This base carries an optical encoder module on a motor's rear face, which is z = 0; y points up from the axis.

- Motor: 11 mm hole on the axis, 7.8 mm shaft, M3 threads at x = ±23.01.
- Module: seat at z = 4.6, with two holes 1.6 mm across and 1.2 deep at x = ±4.5, y = 18. M2.5 screws come through it at x = ±10.4, y = 18, into 3.5 × 4 mm inserts.
- Cover: rim at z = 2.15, wall 1.5 mm; 30.6 mm wide, round below, top at y = 30.5 with R6.5 corners. Its top wall is open for the plug from the rim up, 14.8 mm wide at the rim and 14 mm at z = 11.
- Plug: slides down over the module's pins at z = 12.7. Its body has its underside at z = 11.05. Its latch arm, 4 mm wide, has its underside at z = 8.75; a barb reaches z = 8.1 and hooks at y = 30.2.

Stay within 28 mm of the axis sideways. The face reaches 65 C. The module must not shift before the cover is on. 20,000 a year.

Everything the module needs is moulded into one piece of PBT-GF30, which keeps its size at 65 C.

A collar of 10.85 mm enters the motor's hole and centres the base; its 8.6 mm bore clears the shaft by 0.4 mm. Two ears, 3.5 mm thick, take the M3 screws, and the base is 53.8 mm wide over them.

Two posts of 6.4 mm carry the module at 4.6 mm and take the inserts. Their holes are 3.2 mm, and the inserts are set hot. Holes of 3.5 mm, as wide as the inserts, would leave the knurls nothing to grip. Between them stand two pegs, each with three small ribs that are 0.04 mm tight in the module's holes. The ribs crush a little and hold it until the cover is screwed on.

At the top a shroud stands 10.8 mm high. That leaves 0.25 mm under the plug's body. A shroud of 11 mm would leave 0.05 mm, and the moulded height alone can vary by 0.1 mm, so the plug could rub on it. A slot in it lets the latch arm through, and the sill at 8.6 mm gives the barb 0.5 mm to hook behind. The shroud's foot is cored out from below to leave 1.5 mm above the hollow and 1.5 to 2.5 mm round it, as a solid block there would sink. A low lip inside the outline guides the cover.

CAD program (CadQuery, mm):

```python
"""Encoder base."""

from math import radians, sqrt, tan
import cadquery as cq

TIE_HOLE_D = 3.4
REAR_HOLE_D = 11
LEAD_IN = 0.3
EDGE = 0.2
CASE_W = 30.6
CASE_TOP = 30.5
CASE_R = 6.5
BASE_T, SEAM, CASE_WALL, CASE_DRAFT = 2, 0.15, 1.5, 1
EAR_PITCH = 46.02
EAR_D = 7.8
EAR_T = 3.5
SHROUD_W, SHROUD_TOP, SHROUD_L, SHROUD_CHEEK, SHROUD_FOOT = 14, 32, 10.8, 28.5, 24.5  # SHROUD_L ends 0.25 under the plug's body
SHROUD_INSIDE = SHROUD_TOP - CASE_WALL - 0.2
WINDOW_W, WINDOW_TOP, WINDOW_H = 9, 30, 4
SLOT_DRAFT = 2.5
COLLAR_D, COLLAR_H, COLLAR_BORE = REAR_HOLE_D - 0.15, 1, 8.6
POST_PITCH, POST_Y, POST_D, POST_H = 20.8, 18, 6.4, 4.6
INSERT_HOLE_D = 3.2  # the 3.5 inserts are set hot, and their knurls grip
STUD_PITCH = 9
STUD_D = 1.5
STUD_H = 1
STUD_HOLE_D = 1.6
CRUSH_R, CRUSH_TIGHT = 0.3, 0.04
PIN_Z = 12.7
SOCKET_T = 3.3
ARM_W = 4
ARM_T = 0.7
ARM_GAP = 1.6


def outline(points, z=0):
    """A closed outline through points (x, y)."""
    return cq.Workplane("XY", origin=(0, 0, z)).polyline(points).close()


def case_outline(inset=0, z=0):
    """The encoder's outline: round about the shaft, square with round corners at the plug."""
    half, top, radius = CASE_W / 2 - inset, CASE_TOP - inset, CASE_R - inset
    return (
        cq.Workplane("XY", origin=(0, 0, z))
        .moveTo(half, 0)
        .lineTo(half, top - radius)
        .tangentArcPoint((half - radius, top), relative=False)
        .lineTo(radius - half, top)
        .tangentArcPoint((-half, top - radius), relative=False)
        .lineTo(-half, 0)
        .threePointArc((0, -half), (half, 0))
        .close()
    )


def span(half_w, y0, y1):
    return [(-half_w, y0), (half_w, y0), (half_w, y1), (-half_w, y1)]


def through_holes(points, diameter):
    """Pins that cut holes through the whole height."""
    return (
        cq.Workplane("XY", origin=(0, 0, -SHROUD_L))
        .pushPoints(points)
        .circle(diameter / 2)
        .extrude(2 * SHROUD_L)
    )


def shroud_window():
    return outline(span(WINDOW_W / 2, WINDOW_TOP - WINDOW_H, WINDOW_TOP)).extrude(POST_H - CASE_WALL, taper=2)


def arm_slot(sill):
    """A slot through the shroud's wall that widens upwards."""
    low = ARM_W / 2 + 2 * SEAM
    high = low + (SHROUD_L - sill) * tan(radians(SLOT_DRAFT))
    return (
        cq.Workplane("XZ", origin=(0, SHROUD_TOP + 1, 0))
        .polyline([(-low, sill), (low, sill), (high, SHROUD_L), (-high, SHROUD_L)])
        .close()
        .extrude(SHROUD_TOP - SHROUD_INSIDE + 2)
    )


def plug_shroud(sill):
    """A drafted block, cut down to its foot in front of the wall and between the cheeks."""
    half, draft, above = SHROUD_W / 2, tan(radians(CASE_DRAFT)), SHROUD_L + 1
    front = (
        cq.Workplane("YZ")
        .polyline([
            (SHROUD_FOOT - 1, POST_H),
            (SHROUD_CHEEK + POST_H * draft, POST_H),
            (SHROUD_CHEEK + above * draft, above),
            (SHROUD_FOOT - 1, above),
        ])
        .close()
        .extrude(SHROUD_W, both=True)
    )
    pocket = (
        outline(span(half - CASE_WALL, SHROUD_FOOT - 1, SHROUD_INSIDE), POST_H)
        .offset2D(POST_H * draft)
        .extrude(above - POST_H, taper=-CASE_DRAFT)
    )
    return (
        outline(span(half, SHROUD_FOOT, SHROUD_TOP))
        .extrude(SHROUD_L, taper=CASE_DRAFT)
        .cut(front)
        .cut(pocket)
        .cut(arm_slot(sill))
    )


def post_bar():
    """Two round posts and the bar between them, in one outline."""
    x, r, w = POST_PITCH / 2, POST_D / 2, STUD_HOLE_D / 2 + 0.1
    neck = x - sqrt(r**2 - w**2)
    return (
        cq.Workplane("XY", origin=(0, POST_Y, BASE_T))
        .moveTo(-neck, -w)
        .lineTo(neck, -w)
        .threePointArc((x + r, 0), (neck, w))
        .lineTo(-neck, w)
        .threePointArc((-x - r, 0), (-neck, -w))
        .close()
        .extrude(POST_H - BASE_T)
    )


def crush_stud():
    """A peg with three ribs that are tight in the module's hole."""
    ribs = (
        cq.Workplane("XY")
        .polarArray(STUD_HOLE_D / 2 + CRUSH_TIGHT - CRUSH_R, 0, 360, 3)
        .circle(CRUSH_R)
        .extrude(STUD_H - LEAD_IN)
    )
    return cq.Workplane("XY").circle(STUD_D / 2).extrude(STUD_H).faces(">Z").chamfer(EDGE).union(ribs)


lip = CASE_WALL + 0.15
sill, stud = PIN_Z - SOCKET_T / 2 - ARM_GAP - ARM_T - SEAM, crush_stud()
ears = [(-EAR_PITCH / 2, 0), (EAR_PITCH / 2, 0)]
posts = [(-POST_PITCH / 2, POST_Y), (POST_PITCH / 2, POST_Y)]

rim = case_outline(lip, BASE_T).extrude(1).cut(case_outline(lip + 1, BASE_T).extrude(1))
collar = cq.Workplane("XY").circle(COLLAR_D / 2).extrude(-COLLAR_H).faces("<Z").chamfer(LEAD_IN)

base = (
    case_outline()
    .extrude(BASE_T)
    .union(cq.Workplane("XY").rect(EAR_PITCH, EAR_D).extrude(BASE_T))
    .union(cq.Workplane("XY").pushPoints(ears).circle(EAR_D / 2).extrude(EAR_T))
    .cut(through_holes(ears, TIE_HOLE_D))
    .union(rim)
    .union(plug_shroud(sill))
    .cut(shroud_window())
    .union(post_bar())
    .union(stud.translate((-STUD_PITCH / 2, POST_Y, POST_H)))
    .union(stud.translate((STUD_PITCH / 2, POST_Y, POST_H)))
    .cut(through_holes(posts, INSERT_HOLE_D))
    .union(collar)
    .cut(through_holes([(0, 0)], COLLAR_BORE))
)

result = base
```
